- Base for the electronics in the floor channel of a transfer vehicle. Six places take different equipment; one tray should suit them all.
- Channel: 360 mm wide. Above the tray's place, cable bushes stand 5 mm into it from both sides. The tray is lowered through an opening 406 mm long between ledges.
- Floor: M6 threads in a 370 x 320 mm pattern, centred on the tray. There is no access from below.
- At one end: two units of 200 x 120 mm, side by side 180 mm apart, M5 screws 184 x 90 mm.
- At the other: up to three small units at 100 mm pitch, each with two M5 screws 84 mm apart; a unit that spans two or three of these places has four, 84 x 100 or 84 x 200 mm. Or a 160 x 200 mm circuit board on nine M3 posts, with one small unit beside it in an outer place. Eight posts stand at the corners and mid-sides of a 150 x 190 mm rectangle; the ninth is off the board's middle, 26 mm away from the large units and 20 mm toward the small one.
- Heaviest unit: 1.4 kg, with some waste heat.
- 72 a year.

Since nobody can hold a nut under the tray, every unit has to screw into the plate itself. That sets the thickness: 8 mm of aluminium gives M5 a thread of 1.6 diameters. The weight of the units would need far less.

5052-H32 also spreads their heat into the floor, and is light enough to lower in by hand.

The outline is 400 x 344 mm with 8 mm corners. That leaves 3 mm at each end in the opening and 8 mm at each side of the channel, or 3 mm where the tray passes the cable bushes on its way down.

One pattern covers all six places: four 6.6 mm holes for the floor screws, eight M5 threads for the two large units, six for the small ones and nine M3 for the board. Unused threads do no harm, and any tray can be refitted for other equipment later.

The outline is laser-cut; the holes are drilled and tapped.

The model, in CadQuery:

```python
"""Tray."""

import cadquery as cq

TRAY, TRAY_R, TRAY_SCREWS = (400, 344, 8), 8, (370, 320)
DRIVE_SCREWS = (184, 90)
DRIVE_U = -90
DRIVE_V = 90
SLOT_U = 110
SLOT_PITCH = 100
SLOT_SCREWS = 84
BOARD_SCREWS = (150, 190)
BOARD_V = -50
BOARD_PROP = (26, 20)  # a post beside the plug in its middle
CLEAR = {3: 3.4, 4: 4.5, 5: 5.5, 6: 6.6, 8: 9, 10: 11, 12: 13, 16: 17.5}


def corners_of(length, width, x=0, y=0):
    return [(x + i * length / 2, y + j * width / 2) for i in (-1, 1) for j in (-1, 1)]


SLOT_HOLES = [(SLOT_U + i * SLOT_SCREWS / 2, j * SLOT_PITCH) for j in (-1, 0, 1) for i in (-1, 1)]
DRIVE_HOLES = [p for way in (-1, 1) for p in corners_of(*DRIVE_SCREWS, DRIVE_U, way * DRIVE_V)]
BOARD_POSTS = [(i * BOARD_SCREWS[0] / 2, j * BOARD_SCREWS[1] / 2) if i or j else BOARD_PROP for i in (-1, 0, 1) for j in (-1, 0, 1)]
BOARD_HOLES = [(SLOT_U + x, BOARD_V + y) for x, y in BOARD_POSTS]

tray = (
    cq.Workplane("XY")
    .box(*TRAY, centered=(True, True, False))
    .edges("|Z")
    .fillet(TRAY_R)
    .faces(">Z")
    .workplane(origin=(0, 0, 0))
    .pushPoints(corners_of(*TRAY_SCREWS))
    .hole(CLEAR[6])
    .pushPoints(DRIVE_HOLES + SLOT_HOLES)
    .hole(5)
    .pushPoints(BOARD_HOLES)
    .hole(3)
)

result = tray
```
